We need the plate that lies on a quadcopter's four arms and forms the floor of its electronics bay. Origin at the middle of the board stack, x toward the tail, points mirrored in y.

M3 screws from below must find a thread here at (-15.25, 15.25), (15.25, 15.25), (-17.6, 28.0) and (19.1, 27.7). The first two pairs run on upward to hold the boards. Other M3 screws pass freely into posts at (-31.6, 28.5), (33.1, 26.4) and (93.5, 16.5). A video transmitter sits at x = 64 on a 20 mm square of M2 screws.

At x = 40 a 2.5 mm cable tie must bind a 12.5 mm capacitor and two 4.2 mm battery leads to the floor; it comes down 9.3 mm either side of centre.

Each arm, at full thrust, pushes up with about 90 N where the plate ends over it. Dry outdoor use, 3,000 a year.

Light and stiff means routed carbon-fibre laminate, but laminate this thin holds no M3 thread. Knurled steel press nuts give the eight threads, in 4.2 mm holes. They go in from above, so a screw from below pulls the flange onto the plate and cannot draw the nut out. Their knurl sinks 1.5 mm, and a 2.5 mm plate leaves 1 mm under it.

The edge keeps 2.9 mm of laminate round the outer nut holes and 3 mm round the post holes beside them. Those post screws stand only 4.6 mm inside the edge where the arms push up, so the 90 N has little lever. Between front and rear arms the side is hollowed to y = 25.5.

A tail runs back to the rear posts and carries the transmitter's four 2.2 mm holes. Two 5 x 2.6 mm slots, starting 9.3 mm off centre, take the cable tie. Two more pairs of openings sit at x = -31 and x = 81.5.

The model, in CadQuery:

```python
"""Middle plate."""

import math
import cadquery as cq

MIDDLE_T = 2.5
M3_CLEAR, M2_CLEAR = 3.2, 2.2
WINDOW_R = 1.1  # corners that the 2 mm router bit leaves
STACK_PITCH, SMALL_PITCH = 30.5, 20  # standard board patterns
FRONT_SWEEP = 57
REAR_SWEEP = 50
ARM_POST_HOLE, ARM_NUT_HOLE = (20, -6.5), (12, 5)
TAIL_POST = (93.5, 16.5)
BROACH_HOLE = 4.2
TIE_X = 40
TIE_Y = 9.3
TIE_SLOT = 2.6
TIE_W = 2.5
VTX_X = 64


def both(*points):
    """Each point, and its twin across the centre line."""
    return [(x, side * y) for x, y in points for side in (-1, 1)]


def square(pitch, x=0):
    return both((x - pitch / 2, pitch / 2), (x + pitch / 2, pitch / 2))


def arm_place(root, heading, flipped):
    return cq.Location((*root, 0), (0, 0, 1), heading) * cq.Location((0, 0, 0), (1, 0, 0), 180 * flipped)


STACK = square(STACK_PITCH)
CORNERS = {"front left": (STACK[0], FRONT_SWEEP - 180, False),
           "front right": (STACK[1], 180 - FRONT_SWEEP, True),
           "rear right": (STACK[3], REAR_SWEEP, False),
           "rear left": (STACK[2], -REAR_SWEEP, True)}
ARMS = [arm_place(*corner) for corner in CORNERS.values()]


def on_arm(k, x, y):
    """A point of arm k, in plan."""
    return (ARMS[k] * cq.Location((x, y, 0))).toTuple()[0][:2]


MID_POSTS = [on_arm(k, *ARM_POST_HOLE) for k in range(4)]
ARM_NUTS = [on_arm(k, *ARM_NUT_HOLE) for k in range(4)]


def contour(bends):
    """A wire of arcs (x, y, r) and the tangents between them, anticlockwise; r < 0 is a hollow bend."""
    ends = []
    for (x0, y0, r0), (x1, y1, r1) in zip(bends, bends[1:] + bends[:1]):
        way = math.atan2(y1 - y0, x1 - x0) - math.asin((r1 - r0) / math.hypot(x1 - x0, y1 - y0))
        out_x, out_y = math.sin(way), -math.cos(way)
        ends.append(((x0 + out_x * r0, y0 + out_y * r0), (x1 + out_x * r1, y1 + out_y * r1)))
    outline = cq.Workplane("XY").moveTo(*ends[0][0])
    for (a, b), (c, _) in zip(ends, ends[1:] + ends[:1]):
        outline = outline.lineTo(*b).tangentArcPoint(c, relative=False)
    return outline.close()


def symmetric(half):
    """The contour whose +y half is given from tail to nose."""
    return contour(half + [(x, -y, r) for x, y, r in half[::-1] if y])


windows = (
    cq.Workplane("XY")
    .pushPoints(both((81.5, 5.5)))
    .rect(6, 6)
    .extrude(MIDDLE_T)
    .edges("|Z")
    .fillet(2)
)
tie_slots = (
    cq.Workplane("XY")
    .pushPoints(both((TIE_X, TIE_Y + TIE_SLOT / 2)))
    .rect(TIE_W + 2.5, TIE_SLOT)
    .extrude(MIDDLE_T)
    .edges("|Z")
    .fillet(WINDOW_R)
)

plate = (
    symmetric([(98, 0, -9), (*TAIL_POST, 4.4), (88, 23, -3), (82.5, 18.5, 3), (73, 22, -6), (52, 28, -12),
               (*MID_POSTS[2], 4.6), (*ARM_NUTS[2], 5), (0.8, 42.5, -17), (*ARM_NUTS[1], 5), (*MID_POSTS[1], 4.6),
               (-34, 8, 5)])
    .extrude(MIDDLE_T)
    .cut(windows)
    .cut(tie_slots)
    .faces(">Z")
    .workplane(origin=(0, 0, 0))
    .pushPoints(both((-31, 12)))
    .slot2D(9, 6, 90)
    .cutBlind(-MIDDLE_T)
    .faces(">Z")
    .workplane(origin=(0, 0, 0))
    .pushPoints(both(TAIL_POST) + MID_POSTS)
    .hole(M3_CLEAR)
    .faces(">Z")
    .workplane(origin=(0, 0, 0))
    .pushPoints(ARM_NUTS + STACK)
    .hole(BROACH_HOLE)
    .faces(">Z")
    .workplane(origin=(0, 0, 0))
    .pushPoints(square(SMALL_PITCH, VTX_X))
    .hole(M2_CLEAR)
)

result = plate
```
